- Job: stiffens the free end of a cart's loading ramp, meets the dock, and houses a rear obstacle sensor.
- Datum: floor and cart centreline.
- Lip plate above: underside 132 mm high, 2,000 mm wide.
- Ramp webs carry the lip every 527 mm or so.
- Two side runners, 40 mm square, butt on the face toward the cart, centred 970 mm each side and 112 mm high.
- Dock: a step 120 mm high that the outer face touches.
- Sensor: M18 × 1 barrel, 62 mm long, with a lock nut; axis 236 mm right, 112 mm high, looking rearward. The lens mustn't touch the dock.
- Load: 4.4 kN anywhere along the lip.
- Dusty halls; 100 a year.

A closed section suits a member that is bent and bumped, and it gives the sensor two walls. I saw 40 × 40 × 3 mm S235 tube to 1,990 mm. It matches the runners that butt on it, and its ends stay 5 mm inside the lip's.

Midway between two webs, 4.4 kN × 527 mm / 4 is 0.58 kN m. The tube alone sees about 125 N/mm² from that, and the lip welded on top helps.

The sensor screws into an M18 × 1 thread in the wall facing the cart, and the lock nut holds it there. The opposite wall has a 20 mm window, 1 mm clear all round the barrel. With the lens set 2 mm behind that wall's outer face, the steel meets the dock first. Both holes are at mid-height, where bending stresses the walls least.

The model, in build123d:

```python
"""Nose tube, about its own middle, which lies on the cart's centreline 112 mm above the floor. X points right, Y toward the dock."""

from build123d import *

X, Y, Z = Vector(1, 0, 0), Vector(0, 1, 0), Vector(0, 0, 1)
SIDES = (-1, 1)  # toward the cart, toward the dock
HALF = 1000
BAND_T = 5
INNER = HALF - BAND_T
LEDGE_Z = 137
LEDGE_T = 5
NOSE_Y = 545
RAMP_TUBE = (40, 40, 3)
RAMP_TUBE_Z = LEDGE_Z - LEDGE_T - RAMP_TUBE[1] / 2
GROMMET_X = -236
NOSE_SENSOR = (18, 62)
NOSE_WINDOW, NOSE_RECESS = 20, 2
NOSE_LENS = Vector(-GROMMET_X, HALF + NOSE_Y + RAMP_TUBE[0] / 2 - NOSE_RECESS, RAMP_TUBE_Z)


def at(origin, z=Z, x=None):
    """A place: where the piece's origin lies, and where its z and x point."""
    return Location(Plane(origin, x if x is not None else (Y if abs(z.X) > 0.9 else X), z))


def tube(section, length):
    """Rectangular hollow section along x."""
    w, h, wall = section
    with BuildPart() as p:
        with BuildSketch(Plane.YZ):
            RectangleRounded(w, h, 1.5 * wall)
            RectangleRounded(w - 2 * wall, h - 2 * wall, 0.5 * wall, mode=Mode.SUBTRACT)
        extrude(amount=length / 2, both=True)
    return p.part


w, _, wall = RAMP_TUBE
with BuildPart() as p:
    add(tube(RAMP_TUBE, 2 * INNER))
    for e, d in zip(SIDES, (NOSE_SENSOR[0], NOSE_WINDOW)):  # thread and window for the rear sensor
        with Locations(at((NOSE_LENS.X, e * w / 2, 0), Y * e)):
            Hole(d / 2, wall + 2)

result = p.part
```
